A gripper's pinion shaft runs in two 6001 ball bearings. Something must keep their inner rings apart while a circlip holds the set on the shaft.

- Shaft: 12.01 mm in diameter.
- Gap between the bearings' facing sides: 25 mm.
- The inner rings' faces reach out to 17.1 mm in diameter. The outer rings begin at 17.5 mm and stand still.
- It turns with the shaft at up to 70 rpm and carries only light end load.
- It must slide on by hand, after the first bearing.
- 50 a year.

A plain tube is enough, turned from C45 bar, parted off and faced to length. The length of 25 mm is the one size that matters, since it sets the bearings' spacing, and its end faces must be square.

The outside is 15.5 mm. That bears on the inner rings and leaves 1 mm a side to the outer rings, which the turning tube must not touch. The bore is 12.2 mm, so it slides over the shaft's bearing seat without scraping it. The wall is then 1.65 mm.

Small chamfers, 0.3 mm at most, keep burrs off the bearing faces.

CAD program (FreeCAD, mm):

```python
"""Bearing spacer."""

import FreeCAD as App
import Part
from FreeCAD import Vector

B6001 = (12, 28, 8)
SPACER_T, FLANGE_T = 17, 10
REAR_L, FRONT_L = 43, 50
BODY_SEAT_L = 44
NOSE_PILOT_L = 3
X_SPACER = -SPACER_T
X_FLANGE = X_SPACER - FLANGE_T
X_REAR = X_FLANGE - REAR_L
X_NOSE = X_REAR - FRONT_L  # the nose's rear face
X_PINION_BEARINGS = (X_NOSE + NOSE_PILOT_L, X_NOSE + BODY_SEAT_L - B6001[2])

TUBE_D, TUBE_BORE, TUBE_L = 15.5, B6001[0] + 0.2, X_PINION_BEARINGS[1] - X_PINION_BEARINGS[0] - B6001[2]

tube = Part.makeCylinder(TUBE_D / 2, TUBE_L).cut(Part.makeCylinder(TUBE_BORE / 2, TUBE_L))
tube = tube.makeChamfer(0.3, [e for e in tube.Edges if isinstance(e.Curve, Part.Circle)])

result = tube
Part.show(result)
```
